- Closes the rear of a small gas tap and keeps the needle from being unscrewed right out. An O-ring on the needle does the sealing, so this part holds no gas.
- Positions along the tap's axis, outward: male thread M10 × 0.75 on the body from 22.5 to 30, where the body ends.
- The needle's stem is 5 mm and turns freely through the part. Behind it is a land 6.3 across, coned to 5.7 at its outer end, which stands at 27.5 when the tap is shut. It must be stopped after 2.5 mm of travel.
- The back of the knob is at 35.5 when shut.
- A user forcing the knob open may push outward with about 500 N.
- The body wall under the thread is only 1.3 mm, so tightening stays near 3 N m. Thread locker in the thread keeps the nut from coming loose when the needle is forced open against it.
- Outdoors. Need: 20,000 a year.

The stop has to be at 30, exactly where the body ends. So the nut is a cap: bored 7.5 mm deep and threaded, it bottoms on the body's end face, and its own inner face becomes the stop. No separate stop ring or setting is needed.

The cap is 1.5 mm thick. With 500 N from the needle, shear round the 5.7 mm end of the land is 500 / (π × 5.7 × 1.5), about 19 MPa. Bending is harder on it: across a diameter of the bore's 10.3 mm floor the moment is 500 × (10.3 − 5.7) / (2π) = 366 N mm, on a section of 5.2 × 1.5² / 6 = 1.95 mm³. That is about 188 MPa with no help from the nut's wall, and half-hard C360 yields at about 310, so the cap holds. Its 5.1 mm hole clears the stem by 0.1 mm and still catches the coned land, which measures 5.7 mm at its end.

At 9 mm overall, the nut ends at 31.5 and leaves 4 mm to the knob. It is 12 mm across flats, for a small spanner. I turn it from C360 brass hexagon bar: bored, grooved, threaded and parted, with the corners turned off at both ends.

The groove is at the floor of the bore, 2 mm wide and 10.3 mm across. Without it the thread can't be cut full to the floor, and the nut would jam before it reached the body's end, leaving the stop too far out. It leaves 5.5 mm of thread. The wall round it is 0.85 mm thick at the flats, and 500 N over its 41 mm² is about 12 MPa.

The part in FreeCAD (millimetres):

```python
"""Gland nut. Tightens on the body's end, and keeps the needle from screwing out.

Drawn from its open end: z = 0 here is 22.5 on the tap's axis.
"""

from math import cos, radians, sin

import FreeCAD as App
import Part
from FreeCAD import Vector

BARREL_D = 10
BODY_END = 30
PLAY = 0.1
GLAND_Z = 22.5
GLAND_AF = 12
GLAND_CAP = 1.5
GROOVE_D = 10.3
GROOVE_WIDTH = 2
STEM_D = 5


def polar(radius, angle):
    return radius * cos(radians(angle)), radius * sin(radians(angle))


def turned(*points):
    """A solid of revolution about z, from (radius, z) points."""
    # Drawn towards +y, so that the seam falls on a flat of the hexagon
    outline = [Vector(0, radius, z) for radius, z in points]
    profile = Part.Face(Part.makePolygon(outline + outline[:1]))
    return profile.revolve(Vector(0, 0, 0), Vector(0, 0, 1), 360)


def hexagon(across_flats, height):
    """A hexagon standing on z = 0, its corners turned off at 30 degrees."""
    flat = across_flats / 2
    run, rise = polar(1.5, 30)
    corners = [Vector(*polar(flat / cos(radians(30)), 60 * i), 0) for i in range(6)]
    prism = Part.Face(Part.makePolygon(corners + corners[:1])).extrude(Vector(0, 0, height))
    return prism.common(
        turned((0, 0), (flat, 0), (flat + run, rise), (flat + run, height - rise), (flat, height), (0, height))
    )


depth = BODY_END - GLAND_Z
height = depth + GLAND_CAP
nut = hexagon(GLAND_AF, height)
# The thread runs out into a groove, so that the nut bottoms on the body's end
groove = depth - GROOVE_WIDTH
nut = nut.cut(Part.makeCylinder(BARREL_D / 2, groove))
nut = nut.cut(Part.makeCylinder(GROOVE_D / 2, GROOVE_WIDTH, Vector(0, 0, groove)))
nut = nut.cut(Part.makeCylinder((STEM_D + PLAY) / 2, height))

result = nut
Part.show(result)
```
